- Forty a year, for the driven and the free end wheels of a crawler's rubber tracks.
- Job: one side disc of the wheel, with the bars that push the track's lugs. Datum: the wheel's axis and the disc's face toward the lugs.
- Track: inner face at 105 mm radius, lug pitch 78 mm, nine pitches a turn. Lugs are 50 mm wide, 26 mm high and 44 mm long at the base.
- Hub: 56.06 mm spigot, pressed in, with its shoulder on the datum face. In driven wheels, two 8 mm dowels at 35 mm radius, ±72°.
- Opposite disc: its face is 56 mm from the datum, with nine sockets 11.3 mm across and 7.3 mm deep at 96 mm radius, and a 5.5 mm hole through each.
- Behind the datum face, a fixed housing begins at 18 mm.
- Load: 1.43 kN from one lug; 3.5 kN radial on the wheel.
- Mud and stones.

Milled in one, the disc and its nine bars would turn most of a 7.2 kg billet into chips. Forty a year repay a sand-casting pattern but not a die, so the cage is cast in A356.

The rungs are 17.5 mm at the root with 1° of draft, which leaves 15.5 mm at the tip. With both ends simply supported, a lug's push gives 1,430 × 56 / 4 over 441 mm³, or 45 MPa. A 3 mm fillet blends each root into the disc.

Each rung ends in a milled tenon, 11 mm across and 7 mm long. It takes the shear in the opposite disc, so the M5 screw in its end only clamps.

The web is 10 mm thick and the rim 14 mm, clear of the fixed housing. Five windows with 2° of draft leave spokes and save weight. Three 6.6 mm holes between the rungs hold the casting on the mill, where tenons, hub seat and tread are cut in one set-up.

CAD program (FreeCAD, mm):

```python
"""Wheel cage. The inner side of an end wheel, cast in one with the nine rungs that mesh with the track's lugs."""

import math
import FreeCAD as App
import Part
from FreeCAD import Vector

PITCH = {3: 0.5, 4: 0.7, 5: 0.8, 6: 1.0, 8: 1.25, 10: 1.5, 12: 1.75, 16: 2.0}
CLEAR = {3: 3.4, 4: 4.5, 5: 5.5, 6: 6.6, 8: 9.0, 10: 11.0, 12: 13.0, 16: 17.0}
LEAD_IN = 0.5
WHEEL_R, CAGE_R, RUNGS, CAGE_GAP = 105, 96, 9, 56
DISC_T, WEB_T, RIM_R = 14, 10, 87
SPOKES, SPOKE_W, WINDOW_R, WINDOW_CORNER = 5, 36, 80, 6.5
SPIGOT_D = 56
RUNG_D, RUNG_FILLET, DRAFT, POCKET_DRAFT = 17.5, 3, 1, 2
RUNG_TENON = (11, 7)
RUNG_THREAD = 12
DOWEL_D = 8
DOWEL_R = 35
DOWEL_ANGLE = 72
DOWEL_PLAY = 0.1
UP = Vector(0, 0, 1)


def sin(angle):
    return math.sin(math.radians(angle))


def cos(angle):
    return math.cos(math.radians(angle))


def tan(angle):
    return math.tan(math.radians(angle))


def outline(*points):
    """A face on the XZ plane through points (x, z) or (x, z, corner radius)."""
    corners = [Vector(p[0], 0, p[1]) for p in points]
    bends = []
    for i, (x, z, *radius) in enumerate(points):
        corner = corners[i]
        start, finish, arc = corner, corner, []
        if radius:
            before = (corners[i - 1] - corner).normalize()
            after = (corners[(i + 1) % len(corners)] - corner).normalize()
            half = before.getAngle(after) / 2
            start = corner + before * (radius[0] / math.tan(half))
            finish = corner + after * (radius[0] / math.tan(half))
            middle = corner + (before + after).normalize() * (radius[0] / math.sin(half) - radius[0])
            arc = [Part.Arc(start, middle, finish).toShape()]
        bends.append((start, finish, arc))
    edges = []
    for (_, a, arc), (b, _, _) in zip(bends, bends[1:] + bends[:1]):
        edges += arc + [Part.makeLine(a, b)]
    return Part.Face(Part.Wire(edges))


def turned(*points):
    """A round piece about the z axis, from its outline."""
    return Part.makeSolid(outline(*points).revolve(Vector(0, 0, 0), UP, 360))


def holes(d, points):
    """Through holes along z."""
    return [Part.makeCylinder(d / 2, DISC_T + 2, Vector(x, y, -1)) for x, y in points]


def tap_drill_depth(m, depth):
    return depth + 3 * PITCH[m]


def tapped(m, depth, places):
    """Blind metric threads, up from each place, with the tap drill's run-on and point."""
    core, end = m - PITCH[m], tap_drill_depth(m, depth)
    thread = turned((0, 0), (m / 2, 0), (m / 2, depth), (core / 2, depth), (core / 2, end), (0, end + 0.3 * core))
    return [thread.translated(place) for place in places]


def spoke_window(z):
    """The window between two spokes, about the x axis, at height z."""
    half = 180 / SPOKES
    corner = WINDOW_CORNER + z * tan(POCKET_DRAFT)
    # the centres of the three corners
    inset = SPOKE_W / 2 + WINDOW_CORNER
    reach = WINDOW_R - WINDOW_CORNER
    turn = half - math.degrees(math.asin(inset / reach))
    apex = Vector(inset / sin(half), 0, z)
    left = Vector(reach * cos(turn), reach * sin(turn), z)
    right = Vector(reach * cos(turn), -reach * sin(turn), z)

    def on(centre, angle):
        return centre + Vector(corner * cos(angle), corner * sin(angle), 0)

    side = 90 + half
    middle = (side + turn) / 2
    return Part.Wire([
        Part.Arc(on(apex, -side), on(apex, 180), on(apex, side)).toShape(),
        Part.makeLine(on(apex, side), on(left, side)),
        Part.Arc(on(left, side), on(left, middle), on(left, turn)).toShape(),
        Part.Arc(on(left, turn), Vector(reach + corner, 0, z), on(right, -turn)).toShape(),
        Part.Arc(on(right, -turn), on(right, -middle), on(right, -side)).toShape(),
        Part.makeLine(on(right, -side), on(apex, -side)),
    ])


DOWELS = [(DOWEL_R * cos(a), DOWEL_R * sin(a)) for a in (-DOWEL_ANGLE, DOWEL_ANGLE)]
CAGE = [(CAGE_R * cos(360 * k / RUNGS), CAGE_R * sin(360 * k / RUNGS)) for k in range(RUNGS)]


def cast_window():
    """A window between two spokes, with its draft from the parting, z = 0."""
    return Part.makeLoft([spoke_window(-1), spoke_window(DISC_T)], True, True)


CAST_RIM = [(RIM_R, DISC_T), (RIM_R - 2, WEB_T, RUNG_FILLET)]  # (radius, z), from the rim's face down to the web
CLAMP_HOLES = [(CAGE_R * cos(a), CAGE_R * sin(a)) for a in (60, 180, 300)]  # between the rungs; they hold the casting on the mill


def rung(length, *end):
    """Tapers from its root, z = 0, where a fillet blends it into the disc; end: the section of what follows."""
    foot, tip = RUNG_D / 2 + RUNG_FILLET + 1, RUNG_D / 2 - length * tan(DRAFT)
    section = [(0, 1), (foot, 1), (foot, 0), (RUNG_D / 2, 0, RUNG_FILLET), (tip, -length), *end]
    return turned(*section, (0, section[-1][1]))


bore, r, end = SPIGOT_D / 2, RUNG_TENON[0] / 2, -CAGE_GAP - RUNG_TENON[1]
bar = rung(CAGE_GAP, (r, -CAGE_GAP), (r, end + LEAD_IN), (r - LEAD_IN, end))
envelope = Part.makeCylinder(WHEEL_R, -2 * end + 2, Vector(0, 0, end - 1))
rungs = [bar.translated(Vector(x, y, 0)).common(envelope) for x, y in CAGE]
disc = turned((bore, LEAD_IN), (bore + LEAD_IN, 0), (WHEEL_R, 0), (WHEEL_R, DISC_T - 1), (WHEEL_R - 1, DISC_T), *CAST_RIM, (bore, WEB_T))
cage = disc.multiFuse(rungs).removeSplitter()

window = cast_window()
cuts = [window.rotated(Vector(0, 0, 0), UP, (180 + 360 * k) / SPOKES) for k in range(SPOKES)]
cuts += holes(DOWEL_D + DOWEL_PLAY, DOWELS)
cuts += holes(CLEAR[6], CLAMP_HOLES)
cuts += tapped(5, RUNG_THREAD, [Vector(x, y, end) for x, y in CAGE])
cage = cage.cut(cuts).removeSplitter()

result = cage
Part.show(result)
```
